A small gear motor rocks a tray through a crank, and has to be held off the wall of an end housing. Datum: rocking axis and the housing's inner face; x to the rear, y up, mm.

- Housing: two M4 screws come through its wall at (8, −30.5) and (−28, −30.5).
- Motor: shaft at (−10, −22), pointing at the housing. Its mounting face is 50.5 from the wall, with M4 screws at (20, −22) and (−40, −22) put in from the motor's side. A bearing boss, 12 across and 1.5 high, stands round the shaft.
- Crank: 22 across, on the shaft, between 35.5 and 43.5 from the wall.
- Enclosure floor: 48 below the axis.
- Load: up to 400 N on the crank, 32 from the wall, mostly level and up to 30° from it; rare.
- The motor is earthed through this part. Dry, indoors.
- 2,000 a year.

Both screw pairs are driven from outside the bracket, so it needs threads of its own: four 5.4 mm holes take M4 clinch nuts.

It is a U of 3 mm 5052-H32, laser cut and bent, with a foot on the housing, a floor, and a plate for the motor. Left bare, it carries the earth path. The floor lies 46.5 mm below the axis, 1.5 mm clear of the enclosure. The motor's plate is 4 mm behind the crank.

The width of 74 mm takes the motor's screws, 60 mm apart, and makes the bracket stiff against the level part of the load. The upright part, 400 × sin 30° = 200 N, bends the foot: 200 × 32 / 95 = about 67 MPa beside the nut holes, against a yield of 193. The level part loads the foot as well, and is to be tested.

A slot 14 mm wide, open at the top, clears the bearing boss by 1 mm a side. The inner bend radius is 4 mm.

The part in build123d (millimetres):

```python
"""Motor bracket."""

from build123d import *

CLINCH_HOLE = 5.4
MOTOR_AT = (-10, -22)
MOTOR_EARS = 60
BRACKET_T, BRACKET_W, BRACKET_L, BRACKET_LOW, BRACKET_R = 3, 74, 50.5, -46.5, 3
BRACKET_FOOT, BRACKET_BACK, BRACKET_SLOT, BRACKET_BEND = 23.5, 32, 14, 4
BRACKET_HOLES = [(MOTOR_AT[0] + side * 18, -30.5) for side in (-1, 1)]
MOTOR_HOLES = [(MOTOR_AT[0] + side * MOTOR_EARS / 2, MOTOR_AT[1]) for side in (-1, 1)]


def folded(points, thickness, radius=None):
    """The section of a sheet, whose outside runs clockwise through the points; the inner radius is one thickness unless given."""
    with BuildSketch() as section:
        with BuildLine():
            FilletPolyline(*points, radius=thickness + (radius or thickness))
            offset(amount=thickness, side=Side.RIGHT)
        make_face()
    return section.sketch


with BuildPart() as bracket:
    with BuildSketch(Plane.YZ.offset(MOTOR_AT[0])):
        add(folded([(BRACKET_LOW + BRACKET_FOOT, 0), (BRACKET_LOW, 0), (BRACKET_LOW, BRACKET_L), (BRACKET_LOW + BRACKET_BACK, BRACKET_L)], BRACKET_T, BRACKET_BEND))
    extrude(amount=BRACKET_W / 2, both=True)
    corners = bracket.edges().filter_by(Axis.Z).group_by(Axis.Y)
    fillet(corners[-1] + corners[-2], BRACKET_R)
    with BuildSketch(Plane.XY.offset(BRACKET_L)):
        with Locations((MOTOR_AT[0], MOTOR_AT[1] + BRACKET_SLOT / 2)):
            SlotCenterToCenter(BRACKET_SLOT, BRACKET_SLOT, rotation=90)  # clears the motor's bearing
        with Locations(*MOTOR_HOLES):
            Circle(CLINCH_HOLE / 2)
    extrude(amount=-BRACKET_T, mode=Mode.SUBTRACT)
    with Locations(*BRACKET_HOLES):
        Hole(CLINCH_HOLE / 2, 2 * BRACKET_T)

result = bracket.part
```
